Two of a toy quadcopter's four rotors turn clockwise, seen from above, and this is their propeller. Heights start at the collar it rests on, which is 4.4 mm across.
- Lift 0.51 N at 5,100 rpm, for at most 6.5 mN·m; 18 mN·m when blocked.
- Shaft: 1.96 mm, up to 12.85 mm. A flat 0.7 mm from its axis starts at 6.95 mm. A 1.25 mm hole, square to the flat, crosses at 11.15 mm for a 1.2 × 6 mm screw.
- A push-on cap, 9.5 mm across, hides the screw. Its bore narrows by 1° per side to 7.21 mm at 4 mm depth.
- A motor housing reaches 1.65 mm, between 5.4 and 14.7 mm from the axis.
- Neighbouring rotors, equally large, stand 158 mm away.
- It hits walls and fingers.
- 200,000 a year.

Crashes call for a blade that bends and springs back, so it is moulded in PP. A radius of 71 mm leaves 16 mm to the next disc. The chord is widest, 17 mm, at 24 mm radius, where the blade is pitched 18°; this falls to about 14° at the tip.

Each blade lifts 0.255 N about 50 mm out. Near the hub, where it is about 2 mm thick, that gives roughly 2 MPa. The trailing edge passes at least 2 mm over the motor housing.

The blade's edges are 0.7 mm thick, and the tip meets a finger at 38 m/s. Square corners could cut it, so they are rounded to 0.3 mm, all round the blade.

The bore has its own flat, with a ramp that finds the shaft's, so the screw holes line up. The screw head sinks to 3.5 mm from the axis, inside the cap's bore. Six tapered crush ribs, 7.3 mm across near the top, grip the cap by 0.08 mm. Two slides form the cross hole, one from each side, and close against the bore's core pin; a single one would have to pass through that 2 mm pin.

CAD program (FreeCAD, mm):

```python
"""Propeller A. Turns clockwise, seen from above.

z = 0 lies 6.65 mm above the collar's top, on which the propeller rests. TUBE_TOP, SHAFT_COLLAR_Z, FLAT_Z and BLADE_Z
count from a level 15.35 mm below the collar's top.
"""

import math
import FreeCAD as App
import Part
from FreeCAD import Vector

DRAFT = 0.6
CRUSH = 0.25
TUBE_TOP = 12.3
BUSH_BORE = 2
SHAFT_HOLE = 1.25
NECK_GAP = 0.05
SHAFT_FLAT, FLAT_Z = 0.7, 22.3  # from the axis, and where it begins: it clocks the propeller to the cross hole
SHAFT_COLLAR_Z = TUBE_TOP + NECK_GAP
SHAFT_COLLAR_L = 3
BLADE = ((0, 8.6, 0, 2.4), (6, 10.6, 2.4, 2.1), (12, 13.6, 4.3, 1.7), (18, 16.2, 5.3, 1.5), (24, 17, 5.6, 1.4), (30, 16.4, 5.3, 1.3),
         (37, 15.4, 4.8, 1.25), (44, 14.4, 4.2, 1.2), (51, 13.4, 3.7, 1.15), (58, 12.4, 3.3, 1.1), (65, 11.4, 2.9, 1.05), (72, 10.4, 2.5, 1))
PROP_R, TIP_ROUND, BLADE_EDGE, CAMBER, BLADE_Z = 71, 3.5, 0.7, 0.055, 22
EDGE_ROUND = 0.3  # all round the blade, for the fingers that it hits
HUB_D, HUB_FOOT, HUB_TOP, NECK_D = 9.8, -3.6, 2.6, 4.4
SPIGOT_D, SPIGOT_TOP, TAPER = 7.3, 6.6, 1  # the cap wedges on its crush ribs
CROSS_Z = 4.5
CROSS_SEAT = 2.5
CROSS_PILOT = 0.95
CROSS_WELL = 2.5
ABOVE = 25
X, Y, Z = Vector(1, 0, 0), Vector(0, 1, 0), Vector(0, 0, 1)


def flare(root, tip, draft=DRAFT):
    return 2 * abs(tip - root) * math.tan(math.radians(draft))


def post(d, root, tip, draft=DRAFT):
    """A round boss or cored hole along z: d across at its tip, wider toward its root."""
    ends = (d + flare(root, tip, draft)) / 2, d / 2
    return Part.makeCone(*(ends if root < tip else ends[::-1]), abs(tip - root), Vector(0, 0, min(root, tip)))


def fluted(core, crest, width, root, tip, draft=DRAFT):
    """A plug along z with six ribs of that width."""
    envelope = post(crest, root, tip, draft).rotated(Vector(), Z, 30)  # its seam lies between two ribs
    rib = Part.makeBox(crest / 2, width, 4 * ABOVE, Vector(crest / 4, -width / 2, -2 * ABOVE))
    ribs = [rib.rotated(Vector(), Z, 60 * k).common(envelope) for k in range(6)]
    return post(core, root, tip, draft).multiFuse(ribs).removeSplitter()


def camber_line(row, offset=0, steps=6):
    """Points across a blade section, from trailing to leading edge and a little beyond both, where the outline trims them:
    on its middle line, or on its upper (1) or lower (-1) face."""
    r, chord, drop, thick = row
    points = []
    for t in (1.08 * k / steps - 0.04 for k in range(steps + 1)):
        arch = 4 * t * (1 - t)
        half = (BLADE_EDGE + (thick - BLADE_EDGE) * arch * (0.6 + 0.8 * t)) / 2
        points.append(Vector(r, chord * (t - 0.5), drop * (t - 0.5) + CAMBER * chord * arch + offset * half))
    return points


def spline(points, **tangents):
    curve = Part.BSplineCurve()
    curve.interpolate(Points=points, **tangents)
    return curve.toShape()


def make_blade():
    sections = []
    for row in BLADE:
        top, under = camber_line(row, 1), camber_line(row, -1)[::-1]
        sections.append(Part.Wire([spline(top), Part.makeLine(top[-1], under[0]), spline(under), Part.makeLine(under[-1], top[0])]))
    blade = Part.makeLoft(sections, True, False, False, 8)

    flank = [(1, 4.45), *[(r, chord / 2) for r, chord, *_ in BLADE[1:7]]]  # half the chord, from inside the hub; it tapers evenly from there on
    (root, root_y), (waist, waist_y) = flank[0], flank[-1]
    slope = (BLADE[-1][1] / 2 - waist_y) / (BLADE[-1][0] - waist)
    tip_y = waist_y + slope * (PROP_R - waist)
    # smooth all along, so that the edges can be rounded in one run
    left, right = [spline([Vector(x, side * y, -10) for x, y in flank],
                          InitialTangent=Vector(6, side, 0), FinalTangent=Vector(1, side * slope, 0)) for side in (1, -1)]
    tip = Part.makePolygon([Vector(waist, waist_y, -10), Vector(PROP_R, tip_y, -10),
                            Vector(PROP_R, -tip_y, -10), Vector(waist, -waist_y, -10)])
    base = Part.makeLine(Vector(root, -root_y, -10), Vector(root, root_y, -10))
    outline = Part.Face(Part.Wire([left, *tip.Edges, right, base])).extrude(Vector(0, 0, 20))
    corners = [e for e in outline.Edges if e.CenterOfMass.x > PROP_R - 0.01 and e.BoundBox.ZLength > 19]
    outline = outline.makeFillet(TIP_ROUND, corners)

    blade = blade.common(outline).removeSplitter()
    # the long edges of both faces, not the short upright ones between them
    rims = [e for e in blade.Edges if e.CenterOfMass.x > root + 0.1 and e.Length > 2]
    return blade.makeFillet(EDGE_ROUND, rims)


def make_propeller_b():
    """Turns anticlockwise, seen from above."""
    foot, key = SHAFT_COLLAR_Z + SHAFT_COLLAR_L - BLADE_Z, FLAT_Z + 0.3 - BLADE_Z
    blade = make_blade()
    propeller = post(HUB_D, 0, HUB_FOOT, 1).multiFuse([post(HUB_D, 0, HUB_TOP, 1), blade, blade.rotated(Vector(), Z, 180)])
    propeller = propeller.cut(post(HUB_D - 2.4, HUB_FOOT, HUB_TOP - 1.4, 1))
    propeller = propeller.multiFuse([
        post(NECK_D, HUB_TOP - 1.4, foot, 1),
        fluted(SPIGOT_D - CRUSH, SPIGOT_D, 0.8, HUB_TOP, SPIGOT_TOP - 0.4, TAPER),
        post(SPIGOT_D - CRUSH - 0.5, SPIGOT_TOP - 0.4, SPIGOT_TOP, 30),
    ])
    propeller = propeller.cut(Part.makeCylinder(BUSH_BORE / 2, SPIGOT_TOP))
    propeller = propeller.cut(post(BUSH_BORE, foot, 0))
    propeller = propeller.cut(post(BUSH_BORE + 0.1, foot, foot + 0.4, 30))

    # the flat in the bore, with a ramp that finds the shaft's
    face, back = SHAFT_FLAT + 0.04, BUSH_BORE / 2 + 0.1
    profile = [(back, key), (back, SPIGOT_TOP), (face, SPIGOT_TOP), (face, key + 0.8), (back, key)]
    flat = Part.Face(Part.makePolygon([Vector(-BUSH_BORE / 2, y, z) for y, z in profile])).extrude(X * BUSH_BORE)
    propeller = propeller.fuse(flat).removeSplitter()

    for d, start, end in ((CROSS_WELL, CROSS_SEAT, SPIGOT_D), (SHAFT_HOLE, 0, CROSS_SEAT), (CROSS_PILOT, -SPIGOT_D, 0)):
        propeller = propeller.cut(Part.makeCylinder(d / 2, end - start, Vector(0, start, CROSS_Z), Y))
    return propeller.removeSplitter()


result = make_propeller_b().mirror(Vector(), X)
Part.show(result)
```
